Behind a sumo robot's circuit board sits an aluminium motor holder that opponents ram from the rear. It needs a hard cover. Datum: deck's top face under the wheel axis; rear is +y, mm.

- The holder is 48 wide. Its top is at z = 17.8 from y = -13.5 to 3.5, then falls at 40° to y = 13.2, where a vertical wall drops to the deck.
- M3 threads in its top: x = ±6.1 and ±18.3, y = -10.6, each in a boss.
- Hubs turn from x = ±25.5 outward.
- Battery leads cross above z = 23 and must not chafe.
- Nothing may reach behind y = 15.
- Weight over the wheels adds grip: at least 15 g here.
- It comes off with a screwdriver. Yearly need: 120.

Steel gives the weight: a 1.21 mm sheet comes to about 17 g, right over the axle. Plain DC01 wouldn't give the hard face: it has about 100 HV, no more than the holder's own 6061-T6 with about 107 HV. So the sheet is HC420LA, a cold-rolled high-strength steel with about 160 HV, half as hard again as the holder. It still bends to the 1.3 mm inside radius used here. The cover is laser-cut, bent twice, by 40° and 50°, and powder-coated.

It follows the holder's top, slope and rear wall. Only the top touches; 0.3 mm stays free behind and about the same over the slope, so bending errors don't lift it off its seat. The rear wall stops 0.5 mm above the deck, and its outside is at y = 14.7.

Four rounded ears of 3.7 mm radius reach forward over the bosses. A full M3 countersink, 6.3 mm wide, would be 1.45 mm deep and cut right through the sheet. I stop at 5 mm and accept heads that stand 0.65 mm proud, still well below the leads.

The part in CadQuery (millimetres):

```python
"""Motor cover."""

from math import radians, sqrt, tan
import cadquery as cq

SHEET = 1.21  # 18 gauge, HC420LA
M3_CLEAR = 3.4
TAIL_W = 48
HOLDER_REAR = 13.2
COVER_Z, COVER_FRONT, COVER_CREASE = 19, -9.5, 4.5
COVER_SLOPE, COVER_BEND_R, COVER_HEM_Z, COVER_GAP = 40, 1.3, 0.5, 0.3
EAR_PITCH, EAR_Y, EAR_R, EAR_BLEND = 12.2, -10.6, 3.7, 1
EAR_SINK = 5  # the heads stand a little proud of the thin sheet
COVER_SCREWS = [(k * EAR_PITCH, EAR_Y) for k in (-1.5, -0.5, 0.5, 1.5)]
HOLDER_TOP = COVER_Z - SHEET


def corners(*points):
    """Selects the edges along x that pass nearest to the (y, z) points."""
    first, second = [cq.selectors.NearestToPointSelector((0, y, z)) for y, z in points]
    return first + second


COVER_REAR = HOLDER_REAR + COVER_GAP + SHEET
COVER_KNEE_Z = COVER_Z - (COVER_REAR - COVER_CREASE) * tan(radians(COVER_SLOPE))
COVER_SETBACK = (COVER_BEND_R + SHEET) * tan(radians(COVER_SLOPE / 2))


def cover_top(rear):
    """The cover's top with its four ears, as far back as rear."""
    half = sqrt(EAR_R**2 - (COVER_FRONT - EAR_Y) ** 2)
    top = cq.Workplane("XY", origin=(0, 0, HOLDER_TOP)).moveTo(-TAIL_W / 2, COVER_FRONT)
    for x, y in COVER_SCREWS:
        top = top.lineTo(x - half, COVER_FRONT).threePointArc((x, y - EAR_R), (x + half, COVER_FRONT))
    top = top.lineTo(TAIL_W / 2, COVER_FRONT).lineTo(TAIL_W / 2, rear).lineTo(-TAIL_W / 2, rear).close().extrude(SHEET)
    ear_corners = cq.selectors.BoxSelector(
        (-TAIL_W / 2 + 0.01, COVER_FRONT - 0.01, HOLDER_TOP),
        (TAIL_W / 2 - 0.01, COVER_FRONT + 0.01, COVER_Z),
    )
    return top.edges("|Z").edges(ear_corners).fillet(EAR_BLEND)


slope = radians(COVER_SLOPE)
start = COVER_CREASE - COVER_SETBACK
outside = [(start - 1, COVER_Z), (COVER_CREASE, COVER_Z), (COVER_REAR, COVER_KNEE_Z), (COVER_REAR, COVER_HEM_Z)]
inside = [
    (COVER_REAR - SHEET, COVER_HEM_Z),
    (COVER_REAR - SHEET, COVER_KNEE_Z - SHEET * tan(radians(45) - slope / 2)),
    (COVER_CREASE - SHEET * tan(slope / 2), HOLDER_TOP),
    (start - 1, HOLDER_TOP),
]
back = (
    cq.Workplane("YZ")
    .polyline(outside + inside)
    .close()
    .extrude(TAIL_W / 2, both=True)
    .edges("|X")
    .edges(corners(*outside[1:3]))
    .fillet(COVER_BEND_R + SHEET)
    .edges("|X")
    .edges(corners(*inside[1:3]))
    .fillet(COVER_BEND_R)
)
cover = (
    cover_top(start)
    .union(back)
    .faces(">Z")
    .workplane(origin=(0, 0, COVER_Z))
    .pushPoints(COVER_SCREWS)
    .cskHole(M3_CLEAR, EAR_SINK, 90, depth=SHEET)
)

result = cover
```
